Two motor controllers in a pallet truck need a common seat that spreads their heat into the steel wall behind. That wall is 8 mm thick, upright, painted, and has M6 threads opposite every controller screw.

Datum: centre of the larger controller, seen from the front; x right, z up, in mm.

- Larger controller: case 165 wide × 170 high, with 14 mm ears above and below; screws at x = ±67.5, z = ±92. Loses about 80 W.
- Smaller controller: centre (-105, -175), case 150 × 120, same ears; screws ±60 and ±67 from its centre. Loses about 15 W.
- Keep out of x = -177 to -113, z = -50 to 27, where moving links are mounted.
- Side wall at x = -187.

The screws are M6 × 16 and pass 3 mm ears first; they need at least 6 mm of thread in the wall. Still air, up to 40 °C. We build 100 trucks a year.

Spreading heat is the whole job, so the material is aluminium 5052-H32, which conducts more than twice as well as mild steel. It stays bare, because paint would add a barrier under the controllers.

The thickness is 6 mm. With the 3 mm ear, that leaves 7 mm of an M6 × 16 screw in the wall, above the 6 asked for.

The outline is two rectangles in one piece. Each reaches 2 mm past its case at the sides and 6 mm past the ears at top and bottom. They overlap in a neck 56.5 mm wide and 10 high, which makes one part to handle. The step between them leaves the link mountings free: the upper rectangle ends at x = -84.5, and the lower one stays below z = -95.

Eight 6.6 holes let the controllers' own screws clamp plate and controller to the wall together. A flat laser-cut blank needs no further shaping.

The model, in FreeCAD:

```python
"""Heat plate, drawn flat: x is right, y is up the wall, and z points from the wall (0) to the controllers (6).
The origin is the truck's middle at floor level, so the brief's datum, the larger controller's centre, lies at (-165, 665)."""

import FreeCAD as App
import Part
from FreeCAD import Vector

CLEAR = {3: 3.4, 4: 4.5, 5: 5.5, 6: 6.6, 8: 9, 10: 11, 12: 13}  # clearance holes


def grid(us, vs):
    return [(u, v) for u in us for v in vs]


def both(u, middle=0):
    return (middle - u, middle + u)


EAR = 14
HEAT_T = 6
# middle on its wall; width, height and depth
TRACTION = ((-165, 665), (165, 170, 60))  # the larger controller
STEERING = ((-270, 490), (150, 120, 45))
CONTROLLERS = (TRACTION, STEERING)


def block(x0, x1, y0, y1, z0, z1, r):
    box = Part.makeBox(x1 - x0, y1 - y0, z1 - z0, Vector(x0, y0, z0))
    uprights = [e for e in box.Edges if e.BoundBox.ZLength > (z1 - z0) / 2]
    return box.makeFillet(r, uprights)


def ear_holes(*units):
    """The screws of bought units: one in each ear, or two if it is wide."""
    points = []
    for (u, v), (w, h, _) in units:
        points += grid(both(w / 2 - 15, u) if w > 120 else (u,), both(h / 2 + EAR / 2, v))
    return points


blocks = [
    block(*both(w / 2 + 2, x), *both(h / 2 + EAR + 6, z), 0, HEAT_T, 6)
    for (x, z), (w, h, _) in CONTROLLERS
]
plate = blocks[0].fuse(blocks[1]).removeSplitter()
holes = [
    Part.makeCylinder(CLEAR[6] / 2, HEAT_T + 2, Vector(x, y, -1))
    for x, y in ear_holes(*CONTROLLERS)
]
plate = plate.cut(holes)

result = plate
Part.show(result)
```
